Each idle front wheel of a glass lifter turns on a fixed stub axle through a hub with two sealed 6206 bearings, 30 × 62 × 16 mm. From the face that the wheel is bolted to, the bearings lie from 46 to 30 mm inboard and from 12 to 28 mm outboard, with a spacer between their inner rings; the wheel's disc has an 85.3 mm centre hole, five holes for M12 bolts on a 140 mm circle and five of 20 mm between them, the inside of its rim is 195 mm across, and the axle beam ends 64 mm inboard. The wheel's load of up to 8 kN acts 8 mm outboard of the face, outdoors at walking pace, and 300 hubs are needed a year.

The outer rings turn under a load that stands still, so they would creep in a loose seat. I bore both seats to 61.97 mm for a press fit.

Only the inboard bearing is located: it sits between a shoulder and a circlip in a 65 mm groove, with nearly 5 mm of metal beyond the groove to take side thrust. The outboard seat is 1 mm deeper than its bearing, so the spacer alone sets the distance and the bearings are not forced against each other. The outboard one takes 8 kN × 46 / 58 = 6.3 kN.

The body is 85 mm across, which centres the wheel and leaves 11.5 mm round the bearings. A 170 × 12 mm flange has five M12 threads, and 20 mm holes that match the wheel's.

The hub is turned from S355 bar in two set-ups. At 300 a year that is simpler than a casting with its pattern.

The model, in CadQuery:

```python
"""Wheel hub, about Z. z = 0 is the middle of the machine and z grows outboard; the face that the wheel is bolted to lies at z = 364."""

import cadquery as cq

PLATE = 12
HOUSED = 0.03
LEAD_IN = 0.8
TRACK_Y = 372
RIM_DISC = 8
WHEEL_BEARING = (30, 62, 16)  # 6206-2RS
HUB_Y, HUB_D, HUB_BORE, HUB_FLANGE, WHEEL_PCD, WHEEL_BOLTS = (318, 392), 85, 54, 170, 140, 5
HUB_FACE = TRACK_Y - RIM_DISC
HUB_LIP, HUB_FLOAT, WHEEL_HOLE = 7, 1, 20  # the inboard bearing lies behind a circlip, the outboard one clear of its shoulder
HUB_CLIP = (65, 2, 2.15)  # DIN 472 for a 62 bore: groove, thickness, width of the groove
WHEEL_SEAT = WHEEL_BEARING[1] - HOUSED


def step(d, z0, z1):
    """One diameter of a turned piece, about Z."""
    return cq.Workplane("XY", origin=(0, 0, z0)).circle(d / 2).extrude(z1 - z0)


inner, high = HUB_Y
low = inner - HUB_LIP
hub = (
    step(HUB_D, low, high)
    .union(step(HUB_FLANGE, HUB_FACE - PLATE, HUB_FACE))
    .cut(step(HUB_BORE, low, high))
    .cut(step(WHEEL_SEAT, low, inner + WHEEL_BEARING[2]))
    .cut(step(HUB_CLIP[0], inner - HUB_CLIP[2], inner))
    .cut(step(WHEEL_SEAT, high - WHEEL_BEARING[2] - HUB_FLOAT, high))
    .faces("<Z or >Z").edges().chamfer(LEAD_IN)
)
hub = (
    hub.copyWorkplane(cq.Workplane("XY", origin=(0, 0, HUB_FACE)))
    .polarArray(WHEEL_PCD / 2, 0, 360, WHEEL_BOLTS)
    .hole(12)
    .polarArray(WHEEL_PCD / 2, 180 / WHEEL_BOLTS, 360, WHEEL_BOLTS)
    .hole(WHEEL_HOLE)
)

result = hub
```
